The torch of a welding robot bolts to this ring at the end of the wrist. Stations in mm upward from the torch's face; angles anticlockwise as seen from the torch.
- Torch: 42 mm spigot, four M4 screws on a 56 circle at 45°, 4 mm pin at radius 26 and 22.5°.
- Output shaft above: 60 mm journal ending at 19; four M4 threads on a 52 circle at 0°, pin hole 4 mm at the same place as the torch's.
- Bearing: the inner ring's face is at 21. The ring must be pressed upward to preload the pair.
- Seal lip, 70 mm, from 12 to 18 in the fixed housing, which ends at 12.
- A 26 mm cable passes through.
- Load: 3 kg, 100 beyond the face; peak torque 16 N m.
- The torch's zero position must be visible, against a line at 0° on the housing's end face.
- Spatter; 1,500 a year.

Three jobs meet in one ring: hold the torch, preload the bearings and run in a seal. It is turned from C45 hollow bar with a smaller bore, which is finished to 42 mm for the torch's spigot.

The upper rim presses on the bearing's inner ring. The recess inside it centres on the shaft but stays 0.3 mm off the shaft's end, so the screws load the bearings and nothing else. Four M4 at about 4 kN each hold some 4 × 4,000 × 0.1 × 0.031 = 50 N m by friction, against 16.

Their heads lie in counterbores 6 mm deep, clear of the torch. The torch's own threads lie between them at 45°. A single 4 mm reamed hole goes right through: its upper end clocks the ring to the shaft, its lower end takes the torch's pin.

The 70 mm seal track is induction hardened and ground. Below it the ring narrows to 66 mm, where an engraved line marks zero. The surface is blackened.

CAD program (OpenSCAD, mm):

```openscad
/* Tool flange. z points up, and the torch's face lies at z = -156. */

$fn = 96;
eps = 0.01;

LEAD = 0.5;  // lead-in chamfer of seats, spigots and shaft ends

// M4 screws
M = 4;
PITCH = 0.7;
CLEARANCE = 4.5;
COUNTERBORE = 8;

SLIP = 0.04;  // taken off a spigot or a shaft that slides into its bore
CLAMP_GAP = 0.3;  // under a cap or flange, so that its screws bear on the bearing's ring alone
DRILL_POINT = 140;
TORCH_PASSAGE = 42;  // kept clear for the torch's cable
NOSE_END = -144;
FLANGE_Z = -156;
T_BEARING_BORE = 60;
T_BEARING_Z = -135;
T_LOWER_SEAL_BORE = 70;
T_LOWER_SEAL_END = NOSE_END + 6;
T_BORE = TORCH_PASSAGE;
T_SHAFT_Z = -137;

FLANGE_BOLTS_D = 52;
FLANGE_BOLTS_GRIP = 13;

// tool flange: M4 on a 56 circle round a 42 passage
TOOL_BOLTS_D = 56;
TOOL_BOLTS_LENGTH = 25;
TOOL_BOLTS_GRIP = 18;

// one H7 hole through the flange clocks it to the shaft, and the tool to it
DOWEL_D = 4;
DOWEL_R = 26;
DOWEL_ANGLE = -22.5;

FLANGE_D = 66;
FINE_TICK = 0.4;
TICK_LENGTH = 8;

T_JOURNAL = T_BEARING_BORE + 0.01;  // k5 under a bearing's inner ring
RECESS_D = T_JOURNAL + SLIP / 2;
RECESS_LEAD = 0.3;
RECESS_Z = T_SHAFT_Z - CLAMP_GAP;

module circle_of(count, d, start = 0) {
    for (k = [0 : count - 1])
        rotate([0, 0, start + 360 * k / count])
            translate([d / 2, 0, 0])
                children();
}

module flange_body() {
    rotate_extrude($fn = 288)
        polygon([
            [T_BORE / 2, FLANGE_Z + LEAD],
            [T_BORE / 2 + LEAD, FLANGE_Z],
            [FLANGE_D / 2 - LEAD, FLANGE_Z],
            [FLANGE_D / 2, FLANGE_Z + LEAD],
            [FLANGE_D / 2, NOSE_END - 3],
            [T_LOWER_SEAL_BORE / 2, NOSE_END - 1],
            [T_LOWER_SEAL_BORE / 2, T_LOWER_SEAL_END + 0.5],
            [64.5 / 2, T_BEARING_Z],
            [RECESS_D / 2 + RECESS_LEAD, T_BEARING_Z],
            [RECESS_D / 2, T_BEARING_Z - RECESS_LEAD],
            [RECESS_D / 2, RECESS_Z],
            [T_BORE / 2, RECESS_Z]
        ]);
}

// A counterbored screw hole, up from the torch's face.
module screw_hole() {
    sunk = T_SHAFT_Z - FLANGE_Z - FLANGE_BOLTS_GRIP;
    translate([0, 0, -eps])
        cylinder(d = COUNTERBORE, h = sunk + eps);
    translate([0, 0, sunk - eps])
        cylinder(d = CLEARANCE, h = FLANGE_BOLTS_GRIP + eps);
}

// A blind tapped hole with its pilot drill's point, up from the torch's face.
module tapped_hole() {
    depth = ceil(TOOL_BOLTS_LENGTH - TOOL_BOLTS_GRIP + 1.5 * PITCH);
    pilot_r = (M - PITCH) / 2;
    pilot_depth = depth + 2 * PITCH;
    rotate_extrude()
        polygon([
            [0, -eps],
            [M / 2, -eps],
            [M / 2, depth],
            [pilot_r, depth],
            [pilot_r, pilot_depth],
            [0, pilot_depth + pilot_r / tan(DRILL_POINT / 2)]
        ]);
}

// An engraved V line with conical ends, along z.
module tick(length) {
    hull()
        for (z = [0, length])
            translate([0, 0, z])
                rotate([0, 90, 0])
                    cylinder(r1 = 0, r2 = 2, h = 2);
}

difference() {
    flange_body();

    translate([0, 0, FLANGE_Z]) {
        // counterbores and screw holes
        circle_of(4, FLANGE_BOLTS_D)
            screw_hole();

        // tool screws
        circle_of(4, TOOL_BOLTS_D, 45)
            tapped_hole();

        // dowel hole
        rotate([0, 0, DOWEL_ANGLE])
            translate([DOWEL_R, 0, -eps])
                cylinder(d = DOWEL_D, h = T_SHAFT_Z - FLANGE_Z + 1 + eps);
    }

    // T zero tick
    translate([FLANGE_D / 2 - FINE_TICK, 0, FLANGE_Z - 1])
        tick(TICK_LENGTH);
}
```
